Inside a small servo, this piece sets the motor to the two gears that its pinion drives. Origin: motor axis, at the motor's front face; the gears lie at negative z. Sizes in mm.
- Motor: 24 across, front boss 6.2 × 1.3, locating hole 2.2 × 1.6 deep at (-9.4, 0). 12 mN m stalled, with up to 9 W of heat for a short time.
- Gear pins, 2 across: (-11.9, -8.3) and (7.2, -0.5). Their gears need 0.2 of end play over their upper ends, both at z -1.7; the first is 25.3 across, and the second ends in a hub 4 across that stands over its teeth.
- Case posts carry the piece at z -1.4, at (-5.4, 4.7), (1.1, 4.7) and (2.8, -9.5). A case boss holds it down at the first pin.
- A third gear, 14.4 across, turns at (-20.3, -13.9), partly under the first. It must be kept from rising more than 0.2 above z -4.4.
- Three a rover, 30,000 a year.

Small teeth need true centre distances, so the motor's bore and both pin holes are in one piece. It touches a motor that can turn 9 W into heat in a stall. ABS would soften early there, so the plate is moulded in nylon with 30 % glass, which stays stiff when hot.

The posts and the motor's face leave 1.4 mm, which is the plate's thickness. The motor's boss presses into a bore 0.08 mm tighter. A 2.05 mm peg enters the locating hole and stops the can from turning, with 12 N mm / 9.4 mm = 1.3 N on it.

The pin holes have 0.12 mm of room. Low rims round them, 0.1 mm high, set the gears' end play.

An arm 3.6 mm wide reaches past the first gear. At its end a 2 mm peg goes down 2.8 mm, clear of that gear's rim, and stops 0.2 mm over the third gear.

CAD program (build123d, mm):

```python
"""Motor plate."""

import math
from functools import cache
from build123d import *

DRAFT, PIN_DRAFT = 0.75, 0.55  # degrees: on moulded walls, and on core pins and tall ribs


def polar(radius, degrees, centre=(0, 0)):
    return centre[0] + radius * math.cos(math.radians(degrees)), centre[1] + radius * math.sin(math.radians(degrees))


def heading(a, b):
    return math.degrees(math.atan2(b[1] - a[1], b[0] - a[0]))


def elbow(a, to_a, b, to_b, side):
    """The point that lies to_a from a and to_b from b, left (1) or right (-1) of the line from a to b."""
    span = math.dist(a, b)
    return polar(to_a, heading(a, b) + side * math.degrees(math.acos((to_a**2 + span**2 - to_b**2) / (2 * to_a * span))), a)


def outline(corners, radius=0.0):
    """A polygon with rounded corners; a third number is that corner's own radius."""
    with BuildSketch() as sketch:
        points = [c[:2] for c in corners]
        turn = sum(a[0] * b[1] - a[1] * b[0] for a, b in zip(points, points[1:] + points[:1]))
        Polygon(*(points if turn > 0 else points[::-1]), align=None)
        for corner in corners:
            if r := corner[2] if len(corner) > 2 else radius:
                fillet(sketch.vertices().sort_by_distance((*corner[:2], 0))[0], r)
    return sketch.sketch


def disc(d, at=(0, 0)):
    return Sketch([Face(Wire.make_circle(d / 2, Plane((*at, 0))))])


def prism(sketch, z0, z1, draft=DRAFT, plane=Plane.XY):
    """The sketch drawn from z0 to z1 over its plane, narrowing on the way by the mould's draft."""
    with BuildPart() as solid:
        for face in sketch.faces():
            face = Plane.XY.offset(z0) * face
            if (face.normal_at().Z > 0) != (z1 > z0):
                face = -face
            extrude(face, abs(z1 - z0), taper=draft)
    return plane * solid.part


def turned(profile, plane=Plane.XY):
    """A body of revolution from its (radius, height) profile."""
    with BuildPart() as solid:
        revolve(Plane.XZ * outline(profile), Axis.Z)
    return plane * solid.part


def beam_outline(legs, width):
    with BuildSketch() as sketch:
        for leg in legs:
            with Locations(Location(((leg[0][0] + leg[-1][0]) / 2, (leg[0][1] + leg[-1][1]) / 2), heading(leg[0], leg[-1]))):
                SlotCenterToCenter(math.dist(leg[0], leg[-1]), width)
    return sketch.sketch


MOTOR_PINION = (9, 0.5, -3.8, -1.2, 0.2)
FIRST_WHEEL, FIRST_PINION = (49, 0.5, -3.6, -1.3, -0.2), (10, 0.7, -6.8, -3.6, 0.2)
THROAT_IDLER = (19, 0.7, -6.6, -4.0, -0.2)
SECOND_WHEEL = (22, 0.7, -6.3, -3.1, 0.2)
ENCODER_GEAR = (20, 0.5, -2.9, -1.8, -0.2)
END_FLOAT = 0.2
GEAR_PIN = (2, 12)
LEAD_IN = 0.3
PIN_ROOM = 0.12
CAN_FACE = 0.4
CAN_BOSS_D = 6.2
CAN_KEY_AT, CAN_KEY_D, CAN_KEY_DEPTH = (-9.4, 0), 2.2, 1.6  # a locating hole in the motor's face
PLATE_T = 1.4


def centres(a, b):
    return (a[0] + b[0]) * a[1] / 2


FIRST_AT, SECOND_AT = (58.3, 18.6), (35.9, 9.6)
MOTOR_AT = polar(centres(MOTOR_PINION, FIRST_WHEEL), 35, FIRST_AT)
ENCODER_AT = polar(centres(MOTOR_PINION, ENCODER_GEAR), -4, MOTOR_AT)
THROAT_AT = elbow(SECOND_AT, centres(SECOND_WHEEL, THROAT_IDLER), FIRST_AT, centres(THROAT_IDLER, FIRST_PINION), -1)
KEEPER_AT = polar(5.4, 248, THROAT_AT)


def bore(at, d, mouth, floor):
    """Cutter for a cored seat that is d across at its floor, with a lead-in."""
    way, r = math.copysign(1, floor - mouth), d / 2 + (abs(floor - mouth) - LEAD_IN) * math.tan(math.radians(PIN_DRAFT))
    return Pos(*at) * turned([(0, mouth), (r + LEAD_IN, mouth), (r, mouth + way * LEAD_IN), (d / 2, floor), (0, floor)])


@cache
def make_motor_plate():
    """It takes the motor's front boss and the pins of both gears that the pinion drives, and a peg on its arm keeps the throat idler, the brief's third gear, down.
    The origin here is the servo's output axis, at the case's parting; the brief's origin lies at (70.2, 26.9, 0.4), with the same axes."""
    under = CAN_FACE - PLATE_T
    with BuildSketch() as plan:
        add(outline([(55.8, 16.2), (74.4, 15.4), (80, 24), (80, 28.6), (72.6, 33.6), (62.4, 33.6), (58.4, 28)], 1.5))
        add(beam_outline([[FIRST_AT, KEEPER_AT]], 3.6))
        add(disc(6, FIRST_AT))
    with BuildPart() as part:
        add(prism(plan.sketch, under, CAN_FACE))
        add(prism(disc(2, KEEPER_AT), under, THROAT_IDLER[3] + END_FLOAT))
        add(prism(Pos(*MOTOR_AT) * disc(CAN_KEY_D - 0.15, CAN_KEY_AT), CAN_FACE, CAN_FACE + CAN_KEY_DEPTH - 0.3))  # keeps the motor from turning
        add(bore(MOTOR_AT, CAN_BOSS_D - 0.08, CAN_FACE, under), mode=Mode.SUBTRACT)
        for at in (FIRST_AT, ENCODER_AT):
            add(prism(disc(4, at), under, FIRST_WHEEL[3] + END_FLOAT))
            add(bore(at, GEAR_PIN[0] + PIN_ROOM, FIRST_WHEEL[3] + END_FLOAT, CAN_FACE), mode=Mode.SUBTRACT)
    return part.part


result = make_motor_plate()
```
